A thermal flow meter needs a restriction in its main bore, to make a drop of 1 to 2 kPa at 100 standard L/min of air at atmospheric pressure between two pressure taps at x = ±4 mm, both in the top of the bore. With x = 0 midway between the taps and the inlet at +x, the bore is 11.1 mm across, widens by 0.5° a side towards the inlet, and closes at 45° to 9.6 mm from x = -1.9. At x = 10.5 it steps out to 14 mm, and there a slot 1.0 wide, 0.5 deep and 2.5 long runs inward, 90° from the taps. A screen with a 13.9 mm rim, open over 10 mm, presses on the part at x = 13 with about 25 N. It must not go in the wrong way or turned. The gas is dry air, nitrogen or oxygen at up to 8 bar; 20,000 a year.

The drop has to arise between the taps, yet the clamping force arrives 9 mm upstream of the nearer one. So a 5 mm long ring sits at x = ±2.5, and six vanes up to 1.1 mm thick reach from it to a cuff under the screen.

Inside the ring the passages total about 34 mm². At 100 L/min and atmospheric pressure that gives 49 m/s, and one velocity head is 1.4 kPa. At 8 bar the gas is about nine times as dense, and the same standard flow makes only about 0.16 kPa. Upstream of the ring its wall stops, so the upstream tap opens freely between two vanes. The vanes end 1 mm short of the screen.

A 0.5 mm bevel on the ring seats on the bore's cone and closes the 0.1 mm gap round it. The 13.8 mm cuff can't go in first and stays 0.3 mm off the step's floor, so the cone takes the force. A 0.8 mm key fixes the angle.

It is injection moulded in PBT-GF30. All passages draw one way on a single core, with 0.5° draft. Oil or grease can ignite in oxygen at 8 bar, so the part must be moulded without release agent, then degreased and bagged.

CAD program (build123d, mm):

```python
"""Flow element. The restriction between the taps: a keyed ring that seats on a cone. Its vanes reach upstream (+z) to a cuff, on which the screen's rim presses.
z = 0 is the ring's downstream end, at x = -2.5 in the bore; here the key points to +x and the taps lie towards +y."""

from math import radians, tan
from build123d import *

DRAFT = 0.5
SLOPE = tan(radians(DRAFT))
PLAY = 0.1
SEAT_X = 13
THROAT_D = 11.1
ELEMENT_L, VANES, VANE_T, KEY_L, KEY_T, KEY_RISE = 5, 6, 1.1, 2.5, 0.8, 0.6
CONE = 0.5
CUFF_D = 13.8
CUFF_L = 2.2
VANE_GAP = 1
CUFF_Z = SEAT_X - CUFF_L + ELEMENT_L / 2


def element_passages():
    """The six sectors between the vanes: narrow in the ring, full width upstream of it, and all one behind the screen."""
    radius, top = THROAT_D / 2 - PLAY, CUFF_Z + CUFF_L
    wall = [(radius - VANE_T, 0), (radius - VANE_T, ELEMENT_L), (radius, ELEMENT_L), (radius, top)]
    with BuildPart() as passages:
        with BuildSketch(Plane.XZ):
            Polygon((0, 0), *[(r + (z - CONE) * SLOPE, z) for r, z in wall], (0, top), align=None)
        revolve(axis=Axis.Z)
        for turn in range(0, 180, 360 // VANES):
            with BuildSketch():
                Rectangle(CUFF_D, VANE_T, rotation=turn)
            extrude(amount=top - VANE_GAP, taper=DRAFT, mode=Mode.SUBTRACT)
    return passages.part


radius = THROAT_D / 2 - PLAY
with BuildPart() as element:
    with BuildSketch(Plane.XZ):
        Polygon((0, 0), (radius - CONE, 0), (radius, CONE), (radius + (CUFF_Z - CONE) * SLOPE, CUFF_Z), (CUFF_D / 2, CUFF_Z),
                (CUFF_D / 2, CUFF_Z + CUFF_L), (0, CUFF_Z + CUFF_L), align=None)
    revolve(axis=Axis.Z)
    with BuildSketch(Plane.XY.offset(CUFF_Z)), Locations((radius, 0)):
        Rectangle(2 * KEY_RISE, KEY_T)
    extrude(amount=-KEY_L)
    add(element_passages(), mode=Mode.SUBTRACT)

result = element.part
```
